The arm holds a clock case off its wall base. Datum: the centre of the seat in the base, with the arm's axis pointing straight out from the wall.

At the wall end is a flat seat in a round recess, 57 mm across and 1 mm deep. At the other end is the case's hoop, 183 mm in outside radius and 70 mm wide. The hoop's axis is horizontal, square to the arm's, and crosses it 242.5 mm from the seat. Four M5 bolts on a 32 mm square, centred on the arm's axis, run the whole way between the two and clamp the arm at about 2 kN each. They should not be seen.

The worst load is 114 N down at the hoop's centre. The arm is in plain sight indoors. We build 10,000 a year.

The arm has to hide four bolts and stand in a 57 mm recess, so a round tube fits: 56 mm outside with a 2 mm wall. The bolts reach 25.1 mm from the axis and the bore is 26 mm in radius, so they pass with 0.9 mm to spare.

The moment at the foot is 114 x 0.2425 = 27.6 N m. With a section modulus of 4,420 mm³ that is 6 MPa, so strength does not set the wall.

6063-T6 aluminium tube is sawn to length, coped on a mill and powder coated. The cope follows the hoop's 183 mm radius, so the end bears all round and the bolts cannot rock the case. The arm is 59.5 mm long on its axis and 61.7 mm at top and bottom.

CAD program (OpenSCAD, mm):

```openscad
// Arm. Tube, coped to the band.

$fn = 96;

WALL_X = -255;
BAND_R = 183;
COVER_H = 13;
ARM_D = 56;
WALL_GAP = 0.5;
ARM_T = 2;
SEAT_DEPTH = 1;
ARM_Z = COVER_H - SEAT_DEPTH;
ARM_L = -WALL_X - WALL_GAP - ARM_Z - BAND_R;

module ring(outer, inner, height) {
    linear_extrude(height)
        difference() {
            circle(outer);
            circle(inner);
        }
}

module band() {
    translate([0, 0, ARM_L + BAND_R])
        rotate([0, 90, 0])
            cylinder(r = BAND_R, h = 2 * ARM_D, center = true, $fn = 360);
}

module arm() {
    difference() {
        ring(ARM_D / 2, ARM_D / 2 - ARM_T, ARM_L + ARM_D / 4);
        band();
    }
}

arm();
```
